- Job: tell a camera pan unit's controller on which side of home the turntable stands, up to half a turn either way, through a slotted optical switch.
- Datum: the turntable's underside and its axis. The part turns with the table.
- Turntable: flat from radius 29.5 to 55 mm, recessed beyond that.
- Switch, fixed: slot 3.2 mm wide, centred on radius 66 mm, open from 4.8 to 12.6 mm below the datum. Its two prongs span radius 59.8 to 72.2 mm.
- Other fixed parts: a bearing ring out to radius 47.5 mm, just under the datum; housing lands up to 11.6 mm below it.
- Load: its own weight, at 5 rpm.
- Dry rooms, 5 to 40 °C. 60 a year.

One signal has to separate left from right, so the blade covers exactly 180°. One of its two edges marks home.

The blade is 1.6 mm thick on radius 66 mm, which leaves 0.8 mm on each side in the slot. It reaches 10.6 mm down, filling 5.8 mm of the slot's depth and staying 1 mm above the housing's lands. The table is recessed above the switch, so a 2 mm foot reaches in to the flat land. It starts at radius 48.5 mm, 1 mm outside the fixed bearing ring, and passes 2.8 mm over the prongs. Three M3 screws on radius 52 mm hold it.

Printing in black PA12 powder suits this thin half ring, which would be awkward to hold for milling. The nylon is black right through and blocks the beam.

The part in CadQuery (millimetres):

```python
"""Home flag. Its blade cuts the home sensor's beam for half a turn, so the sensor tells on which side of home the table stands.
Home is the blade's edge on +x; z = 0 is the turntable's underside."""

from math import cos, radians, sin

import cadquery as cq

CLEAR = {2.5: 2.9, 3: 3.4, 4: 4.5, 5: 5.5, 6: 6.6}
SENSOR_R = 66
TABLE_Z = 57.6
FLAG_T, FLAG_TIP_Z, FLAG_ARC = 1.6, 47, 180
FLAG_FOOT_R, FLAG_FOOT_T, FLAG_SCREW_R, FLAG_SCREW_ANGLES = 48.5, 2, 52, (15, 90, 165)

inner, outer, tip = SENSOR_R - FLAG_T / 2, SENSOR_R + FLAG_T / 2, FLAG_TIP_Z - TABLE_Z
screws = [(FLAG_SCREW_R * cos(radians(angle)), FLAG_SCREW_R * sin(radians(angle))) for angle in FLAG_SCREW_ANGLES]

flag = (
    cq.Workplane("XZ")
    .polyline([(FLAG_FOOT_R, 0), (FLAG_FOOT_R, -FLAG_FOOT_T), (inner, -FLAG_FOOT_T), (inner, tip), (outer, tip), (outer, 0)])
    .close()
    .revolve(FLAG_ARC, (0, 0, 0), (0, 1, 0))
    .copyWorkplane(cq.Workplane("XY"))
    .pushPoints(screws)
    .hole(CLEAR[3])
)

result = flag
```
